The rod links the piston of a 20 mm bore air cylinder to its tool plate. Its datum is the face that the piston butts on.

Towards the rear, the piston has a 6 H8 bore and is 9.3 mm thick, held by an M6 nut 5.2 mm high at 5 N m. A 6 × 1 O-ring seals on the rod in the first 1.3 mm. The piston's mouth is 7.8 mm wide there, so only the ring outside it bears.

Towards the front, the plate butts at 79.9 mm and is held by an M6 screw that reaches 8.5 mm in, at 6 N m. A 10 mm lined bush and a polyurethane seal run on the rod over 60 mm of stroke. Only the last 5.5 mm stands outside the cylinder at rest, 4.4 mm as the stop gives.

Stops pull with 1.3 kN; 1 kg hangs 81 mm ahead of the bush. Air may be damp. Yearly need: 5,000.

Damp air and a running seal call for stainless steel; 303 turns well. Both ends are turned from drawn bar, then the rod is ground centreless to 9.97 mm, Ra 0.4.

The shoulder left outside the piston's mouth is about 28 mm². The nut's 5 N m gives 5 / (0.2 × 0.006) = 4.2 kN, so it bears 150 MPa. The stud is 16.3 mm long: a plain 5.97 mm part centres the piston and gives the O-ring a smooth seat, and the last 8.5 mm is threaded, which covers the whole nut.

The front thread is 14 mm deep for the screw's 8.5 mm. Flats 9 mm across and 4 mm long let a spanner hold the rod for both joints. They stay outside the seal even as the stop gives, and leave 1.5 mm beside the thread. A slim taper at the front end leads the rod into its seal, but the flats behind it have sharp edges: a thimble must cover them as the seal goes over, or they cut its lips.

Bending from 1 kg is 9.8 × 81 / 97 mm³ = 8 MPa.

The part in FreeCAD (millimetres):

```python
"""Piston rod. z = 0 is the shoulder for the piston."""

import math
import FreeCAD as App
import Part
from FreeCAD import Vector

STROKE = 60
BODY_L = 37 + STROKE
COVER_T = 12
BARREL_L = BODY_L - 2 * COVER_T
YOKE_GAP = 5.5  # behind the yoke, rod in
RUN_FIT = 0.03  # off each shaft that runs or slips in a bore of nominal size
LEAD_IN = 0.3
BREAK = 0.1  # at the front thread's mouth and the shoulder's outer edge
PITCH = {4: 0.7, 5: 0.8, 6: 1, 8: 1}  # M8 is the fine thread M8 x 1
CORE = {d: round(d - p, 1) for d, p in PITCH.items()}  # tap drills
POINT = math.tan(math.radians(20))  # length of a 140 degree drill point for each mm of radius
SPIGOT_L = 2.2
CUSHION_TRAVEL = 1.1  # from the piston to the spigot as the cushion is touched
CORE_BOSS_L = 0.9
CAP_BOSS_L = 2
PISTON_L = BARREL_L - STROKE - 2 * (SPIGOT_L + CUSHION_TRAVEL)  # at its rim
CLAMP_L = CORE_BOSS_L + PISTON_L + CAP_BOSS_L  # from the rod's shoulder to the nut
ROD_D = 10
ROD_L = YOKE_GAP + BODY_L - COVER_T - SPIGOT_L - CUSHION_TRAVEL - PISTON_L - CORE_BOSS_L
ROD_THREAD = 6  # inside at the front, outside at the rear
ROD_THREAD_L = 14
ROD_DRILL_L = 17
ROD_LEAD_L = 0.6  # lead-in for the rod seal
ROD_AF = 9
FLATS_L = 4  # for a spanner
STUD_L = CLAMP_L + 7
STUD_TIP = 0.6


def half_section(*points):
    """The half section of a round piece through (diameter, z) points."""
    corners = [Vector(d / 2, 0, z) for d, z in points]
    return Part.Face(Part.makePolygon(corners + corners[:1]))


def tapped_end(d, thread_l, drill_l, z):
    """Half section of a blind thread in a rod's end at z, with countersink and drill point."""
    return half_section((0, z), (d + 2 * BREAK, z), (d, z - BREAK), (d, z - thread_l), (CORE[d], z - thread_l), (CORE[d], z - drill_l), (0, z - drill_l - CORE[d] / 2 * POINT))


def spanner_flats(across, z):
    """What two flats take off a rod below z."""
    return [Part.makeBox(across, across, FLATS_L, Vector(x, -across / 2, z - FLATS_L))
            for x in (across / 2, -across * 3 / 2)]


d, stud_d = ROD_D - RUN_FIT, ROD_THREAD - RUN_FIT
axis = Vector(0, 0, 1)
rod = half_section((0, -STUD_L), (stud_d - 2 * STUD_TIP, -STUD_L), (stud_d, STUD_TIP - STUD_L), (stud_d, 0), (d - 2 * BREAK, 0), (d, BREAK),
                   (d, ROD_L - ROD_LEAD_L), (d - 2 * LEAD_IN, ROD_L), (0, ROD_L)).revolve(Vector(), axis, 360)
rod = rod.cut(tapped_end(ROD_THREAD, ROD_THREAD_L, ROD_DRILL_L, ROD_L).revolve(Vector(), axis, 360))
for flat in spanner_flats(ROD_AF, ROD_L):
    rod = rod.cut(flat)

result = rod
Part.show(result)
```
